- Joins a laser head's bracket to a robot's tool face, so that the head comes off and returns to its place.
- Datum: the end of the robot's spigot, 62 mm in diameter. A wider face lies 5 mm behind it.
- Robot side: eight M4 threads, 8 mm deep and turned 22.5°, and one 4 mm diamond pin standing 6 mm proud, all on a 56 mm circle.
- Bracket side: an 8 mm plate with holes for six M6 screws on an 81 mm circle, and two 5 mm pins opposite each other on the same circle, midway between screws. One of them lies on the same radius as the robot's pin.
- The bracket goes on last and covers the M4 screws.
- A 4 mm bundle of leads passes through the middle.
- Load: a 6 kg head, and up to 60 N m of torque from the wrist. Oil mist.
- Quantity: 100 a year.

Two screw circles, 56 and 81 mm, have to meet in one short ring that adds little to the payload. It is turned from thick 6061-T6 tube, 96 mm across and 16 mm long, then drilled and reamed.

A 62 mm recess, 4 mm deep, fits the robot's spigot. The ring bears on the spigot's end and stays 1 mm clear of the face behind, so only one face decides how it sits.

The M4 heads lie in a 65 mm recess, 6 mm deep, so the bracket lies flat over them. Under them 6 mm of metal remain, and at 60 N m each of the eight screws carries 60 / 0.028 / 8 = 268 N across.

The M6 threads run right through. The two pin holes are reamed 8 mm deep: one takes a round dowel and one a diamond pin, so small errors in spacing don't jam the joint. The 44 mm bore leaves room for the leads.

CAD program (CadQuery, mm):

```python
"""Head adapter."""

import math
import cadquery as cq

TOOL_CIRCLE = 56
BRACKET_CIRCLE = 81
EDGE = 0.5  # lead-in chamfer

# Outside and bore as corners (r, z)
outside = [(48 - EDGE, -4), (48, -4 + EDGE), (48, 12 - EDGE), (48 - EDGE, 12)]
bore = [
    (31 + EDGE, -4), (31, -4 + EDGE), (31, 0),
    (22 + EDGE, 0), (22, EDGE), (22, 6 - EDGE), (22 + EDGE, 6),
    (32.5, 6), (32.5, 12 - EDGE), (32.5 + EDGE, 12),
]

adapter = (
    cq.Workplane("XZ")
    .polyline(outside + bore[::-1])
    .close()
    .revolve(360, (0, 0), (0, 1))
)

# flange screws: clearance holes to ISO 273, medium
flange = cq.Workplane("XY", origin=(0, 0, 6))
adapter = adapter.copyWorkplane(flange).polarArray(TOOL_CIRCLE / 2, 22.5, 360, 8).hole(4.5)

# pin
adapter = adapter.copyWorkplane(flange).pushPoints([(0, TOOL_CIRCLE / 2)]).hole(4)

# bracket
top = cq.Workplane("XY", origin=(0, 0, 12))
adapter = adapter.copyWorkplane(top).polarArray(BRACKET_CIRCLE / 2, 0, 360, 6).hole(6)

# dowels: reamed 8 deep, in a drilled hole
drill = (5 - 0.2) / 2
dowel = (
    cq.Workplane("XZ")
    .polyline([
        (0, 0), (2.5, 0), (2.5, -8), (drill, -8), (drill, -9),
        (0, -9 - drill * math.tan(math.radians(31))),
    ])
    .close()
    .revolve(360, (0, 0), (0, 1))
)
for y in (BRACKET_CIRCLE / 2, -BRACKET_CIRCLE / 2):
    adapter = adapter.cut(dowel.translate((0, y, 12)))

result = adapter
```
